This link of a welding robot turns on a roll drive at its root and holds the wrist at its other end, where a 30 mm torch hose drops in from above. From the root's mounting face the wrist axis lies 487 mm ahead, crossing the roll axis. At its axis the wrist fills 45 mm to the right and 60 mm to the left of the roll axis. The root plate has a 60 mm spigot, 4 mm high, a 6 mm dowel 74 mm out, and eight M6 threads on a 148 mm circle. The 48 mm collar of a cable tube stands 2 mm beyond the spigot, and this link holds it in. Five leads come out of the tube: two for the belt's motor, two for the wrist and one for a sensor at the torch. Right of the wrist a reducer seats 55 mm from the roll axis (60 mm spigot, six M4 on 71 mm); a belt with 334.5 mm centres drives it from a 40 mm motor. On the left runs a bearing, 65 mm outside and 7 wide, starting 65 mm out. A cover with six M4 screws closes each side, 76 mm from the roll axis. Wrist and load weigh 9 kg, and roll torque peaks at 120 N m. 300 a year, amid weld spatter.

The shape is a fork with drives in its sides, and weight here loads every joint behind it. At 300 a year that means a sand casting in A356, parted on its middle plane, with cores for the gap, for the hollow root behind it and for the channels in the sides, whose walls have no draft.

The gap is 109 mm wide, which gives the 105 mm wrist 2 mm on each side. Each tine is a channel open to the outside, with a rim about 6 mm thick. The belt and the wrist's two leads lie in these channels, away from the hose. The motor's leads end in the hollow root, and the sensor's leaves it through a hole in the crotch and runs on along the hose. The right web is 11 mm as cast and 8 mm where the reducer seats; the left one is 6 mm.

Only the reducer locates the wrist sideways. The bearing's seat is 0.8 mm deeper than the bearing needs, so its outer ring can float.

The root is a 186 mm flange, 10 mm thick. Peak torque puts 120 / (8 x 0.074) = 203 N on each screw. The fork hides six of the screws. 10 mm driver ways reach the two upper ones from the gap, and the four at the sides take a ball-end bit, 11 degrees off. All are tightened before the motor and the covers go on.

The part in CadQuery (millimetres):

```python
"""Forearm. Y is the roll axis, with the wrist toward -Y; +Z is up and +X is left. The root's mounting face lies at y = -193, the wrist axis at y = -680."""

import math
import cadquery as cq

FORE_LENGTH = 680
STOCK, DRAFT, LEAD_IN = 3, 1.5, 0.6  # machining stock on castings; their draft; chamfer at the mouth of a seat
PITCH = {3: 0.5, 4: 0.7, 5: 0.8, 6: 1, 8: 1.25, 10: 1.5, 12: 1.75, 16: 2, 32: 1.5, 36: 1.5}  # M32 and M36 are the fine threads of glands
CLEAR = {3: 3.4, 4: 4.5, 5: 5.5, 6: 6.6, 8: 9, 10: 11, 12: 13.5, 16: 18}
GRIP = 0.02
ZERO_WIDE, ZERO_DEEP = 6, 2.5  # at a joint's zero a gauge blade enters a slot in each of its two links
PLUG_M = 8


def polar(r, angle, at=(0, 0)):
    return at[0] + r * math.cos(math.radians(angle)), at[1] + r * math.sin(math.radians(angle))


def ring(d, count, start=0, at=(0, 0)):
    """A bolt circle."""
    return [polar(d / 2, start + 360 * k / count, at) for k in range(count)]


def grid(us, vs):
    return [(u, v) for u in us for v in vs]


def about(centre, points):
    return [(centre[0] + u, centre[1] + v) for u, v in points]


def rect(u0, u1, v0, v1, r=0):
    return [(u0, v0, r), (u1, v0, r), (u1, v1, r), (u0, v1, r)]


SW5_D, SW5_CIRCLE, SW5_BOLTS, SW5_BOLT, SW5_SPIGOT = 80, 71, 6, 4, 60
RING_PIN_D, RING_PIN_AT = 6, (-74, 0)  # ISO 2338 m6 in H7, half its length in each piece
RING_SCREWS = ring(148, 8, 22.5)
FORE_FACE, RING_R, RING_SEAT = -193, 93, -203
J5_AT = (-FORE_LENGTH, 0)
FORK = [(-268, 84, 28), (-500, 75, 600), (-640, 57, 200), (-728, 56, 44), (-728, -60, 44), (-660, -55, 50), (-580, -18, 150), (-440, -16, 150), (-350, -46, 120), (-268, -50, 28)]
FORK_HALF = 76
FORK_WALL = 7
GAP_FAR, GAP_NEAR, CROTCH, FLOOR_FAR, FLOOR_NEAR = -47, 62, -388, -55, 68
NOSE_EAR = 11  # round the two cover screws at the nose
COVER_SCREWS = [(-708, 40), (-707, -44), (-503, 67), (-449, -9), (-318, -40), (-310, 75)]
COVER_THREAD = 9  # the cover screws' holes stay blind in the thin left tine
CROTCH_WALL, CROTCH_HOLE, CROTCH_AT = 8, 36, ((GAP_FAR + GAP_NEAR) / 2, 0)  # the way of the sensor's lead
DRIVER_WAY = 10
DRILL_FLAT, DRILL_FLAT_Y = 13, -283  # the driver ways are drilled from cast flats, in the crotch and inside the rear wall
BELT_PITCH = 3
BELT_LENGTH = 765
PULLEY_TEETH = 32
BELT_SPAN, BELT_RISE = (BELT_LENGTH - BELT_PITCH * PULLEY_TEETH) / 2, 8.5
J5_MOTOR = polar(BELT_SPAN, BELT_RISE, J5_AT)
SLIDE_SLOTS = grid((-36, 36), (-14, 10))
STUB_SEAT = 65
STUB_BEARING = (65, 72)
STUB_FLOAT = 0.8
LEAD_CLAMP = (-410, 6)
J5_ZERO = (0, -45)  # with the wrist's tool axis square to the forearm a 4 mm pin passes the left tine into the wrist
TOOLING = [(-286, -14), (-300, -28), (-346, -22), (-364, -10), (-556, 48), (-580, 46), (-604, 40), (-600, 12)]
WAY = {"X": ("YZ", 1), "Y": ("XZ", -1), "Z": ("XY", 1)}


def outline(workplane, corners):
    """A closed wire through corners (u, v, radius)."""
    points, bends = [cq.Vector(*c[:2]) for c in corners], []
    for k, corner in enumerate(corners):
        p, r = points[k], corner[2] if len(corner) > 2 else 0
        a, b = (points[k - 1] - p).normalized(), (points[(k + 1) % len(points)] - p).normalized()
        half = a.getAngle(b) / 2
        bends.append([p + a * (r / math.tan(half)), p + (a + b).normalized() * (r / math.sin(half) - r), p + b * (r / math.tan(half))] if r else [p])
    workplane = workplane.moveTo(bends[-1][-1].x, bends[-1][-1].y)
    for start, *arc in bends:
        workplane = workplane.lineTo(start.x, start.y)
        if arc:
            workplane = workplane.threePointArc(*arc)
    return workplane.close()


def inset(corners, by):
    """The same outline, that much smaller all round."""
    points = [cq.Vector(*c[:2]) for c in corners]
    hand = math.copysign(1, sum(a.cross(b).z for a, b in zip(points, points[1:] + points[:1])))
    out = []
    for k, corner in enumerate(corners):
        a, b = (points[k] - points[k - 1]).normalized(), (points[(k + 1) % len(points)] - points[k]).normalized()
        p = points[k] + cq.Vector(-a.y - b.y, a.x + b.x) * (hand * by / (1 + a.dot(b)))
        out.append((p.x, p.y, corner[2] - by * hand * math.copysign(1, a.cross(b).z)))
    return out


def prism(axis, corners, start, end):
    """Extrudes an outline from one level to another."""
    plane, way = WAY[axis]
    return outline(cq.Workplane(plane).workplane(offset=way * start), corners).extrude(way * (end - start))


def lathe(axis, profile, origin=(0, 0, 0)):
    """Revolves a profile of (radius, level, corner radius)."""
    workplane = cq.Workplane({"X": "YX", "Y": "XY"}[axis], origin=origin)
    return outline(workplane, [(-r, *rest) for r, *rest in profile]).revolve(360, (0, 0), (0, 1))


def rods(axis, d, start, end, points=((0, 0),)):
    """Round bosses or holes, from one level to another."""
    plane, way = WAY[axis]
    return cq.Workplane(plane).workplane(offset=way * start).pushPoints(points).circle(d / 2).extrude(way * (end - start))


def bored(axis, level, floor, d, origin=(0, 0, 0)):
    """An H7 seat with its lead-in."""
    lead = math.copysign(LEAD_IN, floor - level)
    return lathe(axis, [(0, level), (d / 2 + LEAD_IN, level), (d / 2, level + lead), (d / 2, floor), (0, floor)], origin)


def tapped(axis, level, floor, m, points):
    """Blind threads, with the drill two pitches deeper."""
    end = floor + math.copysign(2 * PITCH[m], floor - level)
    return rods(axis, m, level, floor, points).union(rods(axis, m - PITCH[m], floor, end, points))


def forearm_body():
    face, side = FORE_FACE + STOCK, FORK_HALF + STOCK
    # a cast block: its outline at the parting, drawn in by the draft toward its two ends
    rims = [outline(cq.Workplane("YZ").workplane(offset=x), inset(FORK, abs(x) * math.tan(math.radians(DRAFT)) - 2)).val() for x in (-side, 0, side)]
    body = cq.Workplane(obj=cq.Solid.makeLoft(rims, True))
    for at in COVER_SCREWS[:2]:
        body = body.union(lathe("X", [(0, -side), (NOSE_EAR, -side), (NOSE_EAR + 2, 0), (NOSE_EAR, side), (0, side)], (0, *at)))
    return (
        body
        .union(lathe("Y", [(0, face), (RING_R, face), (RING_R - 1, RING_SEAT - 1.5, 2), (58, RING_SEAT - 4, 16), (51, -280), (0, -280)]))
        .intersect(prism("Y", rect(2 - RING_R, RING_R - 2, -120, 120), face, FORK[3][0] - 10))  # flats that it lies on in the fixture
    )


def tray(sign, floor):
    """The hollow in the side of a tine, with the bosses of the cover screws."""
    end = sign * (FORK_HALF + 20)
    return prism("X", inset(FORK, FORK_WALL - 1), floor, end).cut(rods("X", 13, floor, end, COVER_SCREWS))


def forearm_room():
    room = (
        prism("Z", [(GAP_FAR, -750), (GAP_NEAR, -750), (GAP_NEAR, CROTCH, 34), (GAP_FAR, CROTCH, 34)], -80, 105)
        .union(prism("X", [(-277, 76, 20), (CROTCH + CROTCH_WALL, 73, 4), (CROTCH + CROTCH_WALL, -28, 4), (-350, -38, 60), (-277, -42, 20)], GAP_FAR, GAP_NEAR))
        .cut(rods("Y", DRILL_FLAT, DRILL_FLAT_Y, FORK[0][0], RING_SCREWS[1:3]))
    )
    for flat in (CROTCH, DRILL_FLAT_Y):
        room = room.union(rods("Y", DRILL_FLAT, flat - DRILL_FLAT, flat, RING_SCREWS[1:3]))
    return (
        room
        .union(lathe("Y", [(0, FORE_FACE + 25), (22, FORE_FACE + 25), (22, -212), (48, -218, 8), (43, -285), (0, -285)]))
        .union(rods("Y", CROTCH_HOLE, CROTCH - 10, CROTCH + 15, [CROTCH_AT]))
        .union(tray(-1, FLOOR_FAR - STOCK))
        .union(tray(1, FLOOR_NEAR))
        .union(prism("X", rect(J5_MOTOR[0] - 25, J5_MOTOR[0] + 29.5, J5_MOTOR[1] - 22, J5_MOTOR[1] + 22, 5), FLOOR_FAR - 6, GAP_FAR + 2))
        .union(rods("X", 30, GAP_NEAR - 2, FLOOR_NEAR + 2, [(-320, 0)]))
        .cut(rods("X", 76, GAP_NEAR, FORK_HALF + STOCK, [J5_AT]))
        .union(rods("X", 52, -FORK_HALF, FORK_HALF + 10, [J5_AT]))
    )


COVER_FACE = rect(-734, -262, -66, 90)
forearm = forearm_body().cut(forearm_room())

# right side
forearm = (
    forearm
    .cut(prism("X", COVER_FACE, -FORK_HALF, -FORK_HALF - STOCK - 0.5))  # right cover face
    .cut(rods("X", SW5_D + 2, FLOOR_FAR, FLOOR_FAR - STOCK - 1, [J5_AT]))  # J5 reducer face
    .cut(bored("X", FLOOR_FAR, GAP_FAR + 1, SW5_SPIGOT, (0, *J5_AT)))  # J5 reducer seat
    .cut(rods("X", SW5_BOLT, FLOOR_FAR, GAP_FAR, ring(SW5_CIRCLE, SW5_BOLTS, 180 / SW5_BOLTS, J5_AT)))  # J5 case screws
    .cut(prism("X", rect(J5_MOTOR[0] - 49, J5_MOTOR[0] + 49, J5_MOTOR[1] - 24, J5_MOTOR[1] + 22, 5.5), FLOOR_FAR, FLOOR_FAR - 22))  # motor plate face
    .cut(tapped("X", FLOOR_FAR, FLOOR_FAR + 10, 4, about(J5_MOTOR, SLIDE_SLOTS)))  # motor plate screws
    .cut(tapped("X", -FORK_HALF, -FORK_HALF + COVER_THREAD, 4, COVER_SCREWS))  # right cover screws
)

# left side
forearm = (
    forearm
    .cut(prism("X", COVER_FACE, FORK_HALF, FORK_HALF + STOCK + 0.5))  # left cover face
    .cut(bored("X", FORK_HALF, STUB_BEARING[0] - STUB_FLOAT, STUB_SEAT + GRIP, (0, *J5_AT)))  # bearing seat
    .cut(rods("X", 61, STUB_BEARING[0], STUB_BEARING[0] - 4, [J5_AT]))  # stub way
    .cut(rods("X", 4, FLOOR_NEAR, GAP_NEAR - 1, about(J5_AT, [J5_ZERO])))  # zero hole
    .cut(rods("X", 4, FLOOR_NEAR, FLOOR_NEAR - 10, [LEAD_CLAMP]))  # lead clamp
    .cut(tapped("X", FORK_HALF, FORK_HALF - COVER_THREAD, 4, COVER_SCREWS))  # left cover screws
)

# mounting flange
zero_slot = (
    cq.Workplane("XZ", origin=(0, FORE_FACE + 1, 0))
    .center(0, 2 - RING_R)
    .slot2D(8 + ZERO_WIDE, ZERO_WIDE, 90)
    .extrude(1 + ZERO_DEEP)
)
screw_face = cq.Workplane("XZ", origin=(0, RING_SEAT, 0)).circle(RING_R + 5).circle(136 / 2).extrude(8)
forearm = (
    forearm
    .cut(rods("Y", 2 * RING_R + 4, FORE_FACE, FORE_FACE + STOCK + 0.5))  # flange
    .cut(bored("Y", FORE_FACE, FORE_FACE - 6.2, 60))  # pilot
    .cut(rods("Y", RING_PIN_D, FORE_FACE, RING_SEAT - 1, [RING_PIN_AT]))  # dowel holes
    .cut(zero_slot)
    .cut(screw_face)
    .cut(rods("Y", CLEAR[6], FORE_FACE, RING_SEAT - 3, RING_SCREWS))  # ring screws
)

# driver ways, and tooling holes, opened out and tapped for their plugs once the piece is milled
forearm = (
    forearm
    .cut(rods("Y", DRIVER_WAY, CROTCH - 10, FORK[0][0] + 4, RING_SCREWS[1:3]))
    .cut(rods("X", PLUG_M, FLOOR_FAR - STOCK, GAP_FAR, TOOLING))
    .cut(rods("X", PLUG_M, FLOOR_NEAR, GAP_NEAR, TOOLING))
)

result = forearm
```
